This is the single shaft of a 4,000 rpm servo motor, from the driven machine to the encoder. Distances run back from the mounting face. The output end is 24 j6 and reaches 50 mm ahead, with a keyway for a key 8 × 7 × 40 and an M8 thread. Then come a 25 × 17 mm ball bearing from 8.5 mm, three rotor cores bored 30 mm from 42 to 118.2 mm with a 4 × 4 × 70 key, a brake hub bored 25 mm from 125.3 to 145.3 mm with a key 8 × 7 × 18 and a retaining ring behind it, and a 20 × 14 mm bearing from 183.2 mm. A hollow encoder shaft, 10 mm bore and 7 mm deep, with an M4 centre screw, begins at 202.2 mm. Peak torque is 20.3 N m and the side load 820 N at the middle of the output end. A seal may run ahead of the front bearing. 5,000 a year.

Everything but the front bearing goes on from the rear, so the diameters fall that way: a 33 mm collar, then 30, 28, 25, 20 and 10 mm. The collar locates the front bearing on one side and the cores on the other.

- Bending is worst at the front bearing's centre: 820 N × 42 mm in a 25 mm section, or 22 N/mm². With peak torque it is about 25 N/mm², so C45 needs no hardening for strength.
- Seats are ground 0.03 mm over for cores and hub, and 0.01 mm over for bearings. The lands leading to the front bearing and past the hub are 24.98 mm, so both slide until they reach their grip. The front land also carries the seal, whose lip rubs at 5.2 m/s at 4,000 rpm and would wear a groove in soft C45. Above 4 m/s a lip needs 55 HRC, so this land is induction-hardened to at least that, 1 mm deep, from 1 mm ahead of the mounting face to 8 mm behind it. It is then plunge-ground, which leaves no lead to pump oil past the lip. The output keyway ends 2 mm ahead of the hard zone and is milled after the quench, so that its edges don't crack.
- The output keyway is open at the end and runs out in the arc of a 19 mm disc cutter.
- The core keyway runs 4 mm past its seat, so a core finds the key before the fit grips.

The model, in CadQuery:

```python
"""Shaft."""

import math
import cadquery as cq

PITCH = {2.5: 0.45, 3: 0.5, 4: 0.7, 8: 1.25}
FLANGE_T = 12.2
FRONT_BEARING = (25, 62, 17)     # 6305-2RS; the bore that houses its outer ring also takes a shaft seal 25 x 62 x 7
FRONT_BEARING_Z = 8.5
REAR_BEARING = (20, 47, 14)
CLIP_GROOVE_D = 23.9
CLIP_GROOVE_W = 1.3
HOUSING_L = 170
JOINT_Z = FLANGE_T + HOUSING_L
BRAKE_SEAT_Z = -2.3
REAR_BEARING_Z = 1               # clear of the brake's spigot, for the front bearing's end play and the housing's growth when hot
ENCODER_SEAT_Z = 20
SHAFT_D, SHAFT_L, SHAFT_STEP = 24, 50, -2.5
KEYWAY_W = 8
KEYWAY_DEPTH = 4
KEYWAY_L = 39
RUN_OUT_D = 19
SHAFT_THREAD, SHAFT_TAP = 8, 19
COLLAR_D, CORE_SEAT_D, WAIST_D, HUB_SEAT_D, STUB_D, STUB_TAP = 33, 30, 28, 25, 10, 9
BEARING_FIT, CORE_FIT, HUB_FIT, SLIP_FIT = 0.01, 0.03, 0.03, 0.02
STACK_Z = 42
STACK_L = 76.2
STACK_END = STACK_Z + STACK_L
CORE_KEY = (4, 4, 70)
CORE_KEY_DEPTH = 2.5
CORE_KEY_Z = STACK_END + 5 - CORE_KEY[2] / 2     # it stands out of the seat, so that a section finds it before the fit grips
BRAKE_L = 28
AIR_GAP = 0.2
ARMATURE_T = 5.8
HUB_L = 20
HUB_KEY = (8, 7, 18)
HUB_KEY_DEPTH = 4
POLE_Z = JOINT_Z + BRAKE_SEAT_Z - BRAKE_L
ARMATURE_Z = POLE_Z - AIR_GAP - ARMATURE_T
HUB_Z = ARMATURE_Z - 0.6 - HUB_L
ENCODER_SOCKET = 7
ENCODER_Z = JOINT_Z + ENCODER_SEAT_Z
SHAFT_END = ENCODER_Z + ENCODER_SOCKET


def tan(degrees):
    return math.tan(math.radians(degrees))


def turned(corners):
    """Revolves corners (r, z) about Z."""
    return cq.Workplane("XZ").polyline(corners).close().revolve(360, (0, 0, 0), (0, 1, 0))


def drilled_depth(d, depth):
    """How deep the tap drill's point goes, from the surface, for a thread of that depth."""
    return depth + 2.5 * PITCH[d] + (d - PITCH[d]) / 2 / tan(70)


def tapped(d, depth):
    """The cutter of a blind tapped hole, from the origin along -Z."""
    core, point = (d - PITCH[d]) / 2, drilled_depth(d, depth)
    return turned([(0, 0), (d / 2, 0), (d / 2, -depth), (core, -depth), (core, core / tan(70) - point), (0, -point)])


BEARING_END = FRONT_BEARING_Z + FRONT_BEARING[2]


def shaft_profile():
    """The shaft's corners (r, z) from the drive end to the encoder's stub."""
    steps = [(SHAFT_D, -SHAFT_L, 1), (FRONT_BEARING[0] + BEARING_FIT, SHAFT_STEP, 0.5), (COLLAR_D, BEARING_END, 0.5)]
    falls = [(COLLAR_D, STACK_Z, 0.3), (CORE_SEAT_D + CORE_FIT, STACK_END + 1, 0.4), (WAIST_D, HUB_Z, 0.3), (HUB_SEAT_D + HUB_FIT, JOINT_Z + REAR_BEARING_Z, 0.3),
             (REAR_BEARING[0] + BEARING_FIT, JOINT_Z + REAR_BEARING_Z + REAR_BEARING[2] + 1, 0.8), (STUB_D - SLIP_FIT, SHAFT_END, 0.5)]
    corners = []
    for d, z, chamfer_size in steps:
        below = corners[-1][0] if corners else 0
        inner = d / 2 - chamfer_size
        if 0 < below < inner - 0.1:
            corners.append((below, z))
        corners += [(below if below > inner - 0.1 else inner, z), (d / 2, z + chamfer_size)]
    for (d, z, chamfer_size), (after, *_) in zip(falls, [*falls[1:], (0,)]):
        corners += [(d / 2, z - chamfer_size), (d / 2 - chamfer_size, z)]
        if after:
            corners.append((after / 2, z))
    return corners


def shaft_lands():
    """Lengths (diameter, from, to) that are ground under their seat's size, so that the front bearing and the hub slide up to where they grip."""
    # The first also carries the shaft seal: induction-hardened to at least 55 HRC from z = -1 to 8, then plunge-ground
    return [(FRONT_BEARING[0] - SLIP_FIT, SHAFT_STEP, FRONT_BEARING_Z), (HUB_SEAT_D - SLIP_FIT, HUB_Z + HUB_L - HUB_KEY[0] / 2 - 1, JOINT_Z + REAR_BEARING_Z)]


floor = SHAFT_D / 2 - KEYWAY_DEPTH
shaft = turned([(0, -SHAFT_L), *shaft_profile(), (0, SHAFT_END)])
for d, start, end in shaft_lands():
    shaft = shaft.cut(turned([(d / 2, start), (d, start), (d, end), (d / 2, end)]))
groove = HUB_Z + HUB_L
shaft = shaft.cut(turned([(CLIP_GROOVE_D / 2, groove), (HUB_SEAT_D, groove), (HUB_SEAT_D, groove + CLIP_GROOVE_W), (CLIP_GROOVE_D / 2, groove + CLIP_GROOVE_W)]))
shaft = shaft.cut(
    cq.Workplane("XZ")
    .center(floor + RUN_OUT_D / 2, -SHAFT_L)
    .slot2D(2 * KEYWAY_L + RUN_OUT_D, RUN_OUT_D, 90)
    .extrude(KEYWAY_W / 2, both=True)
)
for (width, height, length), z, bed in ((HUB_KEY, HUB_Z + HUB_L / 2, HUB_SEAT_D / 2 - HUB_KEY_DEPTH), (CORE_KEY, CORE_KEY_Z, CORE_SEAT_D / 2 - CORE_KEY_DEPTH)):
    shaft = shaft.cut(cq.Workplane("ZX", origin=(0, bed, z)).slot2D(length, width).extrude(height))
shaft = shaft.cut(tapped(SHAFT_THREAD, SHAFT_TAP).rotate((0, 0, 0), (1, 0, 0), 180).translate((0, 0, -SHAFT_L)))
shaft = shaft.cut(turned([(0, -SHAFT_L), (SHAFT_THREAD / 2 + 1, -SHAFT_L), (0, SHAFT_THREAD / 2 + 1 - SHAFT_L)]))
shaft = shaft.cut(tapped(4, STUB_TAP).translate((0, 0, SHAFT_END)))

result = shaft
```
